- Swivelling fulcrum for an oar on a toy boat.
- Datum: top of the hull's ledge, z = 0, on the swivel axis; mm.
- Ledge: 1.4 thick with a 4.3 hole. The oarlock turns in it by up to 33° each way.
- Below the ledge a flat clip, 1.7 thick with a 3.04 bore, is pushed on from the side to retain it.
- Oar: trunnions 2.6 across and 9.5 long over their ends, axis at z = 7.7, with a 4.8 wide hub between. The loom is about 5 high there and tilts 23° one way and 14° the other.
- The oar snaps in and out from above by hand.
- An oar held at its tip loads it with up to 27 N fore and aft, or 44 N vertically.
- Fresh water. 40,000 a year.

The oar needs two crossing axes, so this is a fork on a round stem. Moulded ABS gives cheeks that spring.

The cheeks stand 5.3 mm apart at the trunnions, 0.5 more than the oar's hub. Each has a 2.9 mm hole under a 2.2 mm throat. The 2.6 mm trunnion forces the throat open and drops in. A 1 mm slit below the hole lets the cheek give. The fork's floor is at 2.6 mm, which leaves the tilted loom about 0.7 mm.

The fork is 9.4 mm over its cheeks. The 27 N fore and aft runs along the trunnions, so the hub pushes on one cheek alone, 4.5 mm above the foot of its slit. There the cheek is 2.1 mm thick and 5.4 mm wide without the slit: 122/4.01 = 30 MPa, and ABS yields at about 40. A fork of 8.3 mm would have cheeks of 1.56 mm, which see 122/2.2 = 55 MPa. The 9.5 mm trunnions still reach through the thicker cheeks, and the snap is about a third stiffer than with the thin ones.

The stem is 4 mm thick where it passes the ledge. With 27 N at 7.7 mm it sees 208/6.28 = 33 MPa. A 6 mm collar stands on the ledge. The groove for the clip starts 1.6 mm down, is 3 mm across and 1.9 mm long, so the clip has 0.2 mm of play.

A hard upward pull may lift the trunnions out of the throats. That has to be tested.

CAD program (CadQuery, mm):

```python
"""Oarlock. Stands on the ledge at z = 0. The oar's trunnions snap down into its slit cheeks."""

import math
import cadquery as cq

DRAFT = 0.7  # degrees, on deep walls where no other is named
PLAY = 0.3  # running clearance in mouldings, on the diameter
BEAD_Z = 35.3
LOCK_Z = 44.4
LEDGE_Z = 36.7
TRUNNION_D, FORK_GAP, FORK_W, FORK_L, FORK_FLOOR, FORK_OVER, FORK_COLLAR = 2.6, 5.1, 9.4, 6.4, 2.6, 3, 0.8  # cheeks 2.1 thick: the oar's hub pushes on one alone
STEM_D = 4
GROOVE_D = 3
CLIP_T = 1.7
CLIP_PLAY = 0.2


def slope(length, draft=DRAFT):
    return abs(length) * math.tan(math.radians(draft))


STEM_NECK = LEDGE_Z - BEAD_Z + 0.2

axis = LOCK_Z - LEDGE_Z
top, groove = axis + FORK_OVER, -STEM_NECK - CLIP_T - CLIP_PLAY

cheek = (
    cq.Sketch()
    .push([(0, (top + FORK_COLLAR) / 2)])
    .rect(FORK_L, top - FORK_COLLAR)
    .reset()
    .vertices(">Y")
    .fillet(1.2)
)
lock = cq.Workplane("XZ").placeSketch(cheek).extrude(FORK_W / 2, both=True, taper=0.55)

gap_top = FORK_GAP / 2 + slope(top)
gap_floor = gap_top - slope(top - FORK_FLOOR)
gap = (
    cq.Workplane("YZ")
    .polyline([(-gap_floor, FORK_FLOOR), (gap_floor, FORK_FLOOR), (gap_top, top), (-gap_top, top)])
    .close()
    .extrude(FORK_L, both=True)
)
lock = lock.cut(gap)

throat = (TRUNNION_D - 0.4) / 2
bore = cq.Workplane("XZ").center(0, axis).circle((TRUNNION_D + PLAY) / 2).extrude(FORK_W, both=True)
slit = (
    cq.Workplane("XZ")
    .polyline([
        (-0.5, FORK_FLOOR + 0.6), (0.5, FORK_FLOOR + 0.6), (0.5, axis), (throat, axis), (throat, axis + 1.4),
        (throat + 0.5, top), (-throat - 0.5, top), (-throat, axis + 1.4), (-throat, axis), (-0.5, axis),
    ])
    .close()
    .extrude(FORK_W, both=True)
)
lock = lock.cut(bore.union(slit))

# stem and groove
r, g = STEM_D / 2, GROOVE_D / 2
stem = (
    cq.Workplane("XZ")
    .polyline([
        (0, FORK_COLLAR + 0.1), (0, groove - 1.3), (r - 0.4, groove - 1.3), (r, groove - 0.9), (r, groove), (g, groove),
        (g, -STEM_NECK), (r, -STEM_NECK), (r, 0), (3, 0), (3, FORK_COLLAR + 0.1),
    ])
    .close()
    .revolve(360, (0, 0, 0), (0, 1, 0))
)

result = lock.union(stem)
```
